- Joins a gearbox shaft to a lead screw in line. 0.45 N m at peak, both directions, 120 rpm; no thrust.
- Datum: the gearbox's mounting face.
- Gearbox shaft: 2.98 mm, ends at 6 mm. Screw's tail: 2.98 mm, starts at 6.5 mm and widens from 11 mm. Each has a flat 1.1 mm from the axis.
- The floor of the surrounding cup reaches up to 2 mm; its hole is 7 mm across.
- Three screw heads stand round the gearbox shaft up to 3.6 mm; they leave a circle 9 mm across free.
- A bearing lock nut starts at 12 mm.
- Access: one slot in the side of the surrounding cup, 3.5 mm wide and 7.3 mm long, centred at 6.2 mm.
- Housings on both sides keep the shafts in line.
- 60 a year.

The shafts are already held in line, so a plain rigid sleeve is enough, and it adds no wind-up between motor and screw. It is 8.4 mm across, which clears the screw heads by 0.3 mm, and 8.7 mm long, from 2.3 to 11 mm, which leaves 1 mm to the lock nut.

The 3 mm bore is reamed right through, so both shafts run in one hole. One M2.5 set screw bears on each flat. Both are on the same side, 3.8 mm apart, so a key reaches them through the single slot. The wall is 2.7 mm thick, and a 3 mm long set screw on its flat ends just below the surface.

I turn it from 303 stainless bar and tap the two holes in a jig. Chamfers of 0.3 mm lead the shafts in.

The model, in FreeCAD:

```python
"""Coupling. Sleeve with a set screw on the flat of each shaft; z = 0 is its gearbox end, 2.3 mm from the gearbox's mounting face."""

import FreeCAD as App
import Part
from FreeCAD import Vector

SHAFT_D = 3
COUPLING_D = 8.4
COUPLING_LONG = 8.7
SET_SCREW = 2.5
SET_SCREWS_AT = (2, 5.8)


def section(outline):
    """Half section of a turned outline, to revolve about z."""
    plain = [(0, outline[0][1]), *outline, (0, outline[-1][1])]
    points = [Vector(d / 2, 0, z) for d, z in plain]
    return Part.Face(Part.makePolygon(points + points[:1]))


def mouth(d, z, lead_in, way):
    """A bore's chamfered mouth at z; way is -1 where the outline begins and 1 where it ends."""
    return [(d, z - way * lead_in), (d + 2 * lead_in, z)][::way]


COUPLING_OUT = [
    (COUPLING_D - 2 * 0.3, 0),
    (COUPLING_D, 0.3),
    (COUPLING_D, COUPLING_LONG - 0.3),
    (COUPLING_D - 2 * 0.3, COUPLING_LONG),
]
COUPLING_IN = [*mouth(SHAFT_D, 0, 0.3, -1), *mouth(SHAFT_D, COUPLING_LONG, 0.3, 1)]

part = section(COUPLING_OUT).revolve(Vector(0, 0, 0), Vector(0, 0, 1), 360)
part = part.cut(section(COUPLING_IN).revolve(Vector(0, 0, 0), Vector(0, 0, 1), 360))
for z in SET_SCREWS_AT:
    part = part.cut(Part.makeCylinder(SET_SCREW / 2, COUPLING_D, Vector(0, 0, z), Vector(1, 0, 0)))

result = part
Part.show(result)
```
